An open-backed freezer rack needs a tie behind each of its three dividers, to hold floor and roof square and to stop the boxes on the divider's right. That makes 6,000 a year.

Let x = 0 be the divider's mid-plane and z = 0 the middle of its height. The divider's rear flange covers x = -12.7 to 0. Its back is 0.6 mm in front of two upright lips, one from the floor and one from the roof. The floor's surface is at z = -111 and the roof's underside at z = 111; the lips' free edges are at z = -97.6 and 97.6, and the roof turns into its lip with a 0.6 mm inside radius. Air must pass between neighbouring ties, which are 137.25 mm apart, and so must a finger pushing a box out.

A flat strip fills the 0.6 mm gap between flange and lips, so it needs no bends. I laser cut it from 0.6 mm stainless 304.

It is 26 mm wide and centred on the divider. The left half laps the flange, and the right half stands free as the stop for the next box. This width also takes two spot welds side by side on each lip, 15 mm apart, so the strip cannot turn there when the rack is pushed out of square. Between strips 111 mm stays open for air and a finger.

The length is 219.6 mm, 1.2 mm short of the floor's and the roof's level, which clears the bend of the roof's lip. Four welds, 55 mm apart and 7.5 mm left of centre, join it to the divider. The corners are rounded to 2 mm.

The part in CadQuery (millimetres):

```python
"""Rear strip. A flat strip, welded to a divider's rear flange once in each row of boxes; it stands centred in the plane y = 0."""

import cadquery as cq

HEIGHT = 225
ROWS = 4
THIN = 0.6  # decks, dividers, shelves and strips
CORNER_R = 2  # free corners of all flanges
HEM_HEIGHT = 4 * THIN  # from the rack's underside to the floor's surface
UPRIGHT_HEIGHT = HEIGHT - HEM_HEIGHT - THIN
TAB_WIDTH = 13  # the divider's rear flange, measured from the divider's far face
STRIP_WIDTH = 2 * TAB_WIDTH
STRIP_LENGTH = UPRIGHT_HEIGHT - 4 * THIN
ROW_PITCH = 55
DIMPLE_D, DIMPLE_DEPTH = 3, 0.1  # marks that the electrodes leave when the strip is welded to the divider; not to be cut
WELD_OFFSET = 7.5  # from the sheet beside the lap: room for an electrode of 13

strip = cq.Workplane("XY").box(STRIP_WIDTH, THIN, STRIP_LENGTH).edges("|Y").fillet(CORNER_R)

dimples = (
    cq.Workplane("XZ", origin=(-WELD_OFFSET, THIN / 2, 0))
    .rarray(1, ROW_PITCH, 1, ROWS)
    .circle(DIMPLE_D / 2)
    .extrude(DIMPLE_DEPTH)
)

result = strip.cut(dimples)
```
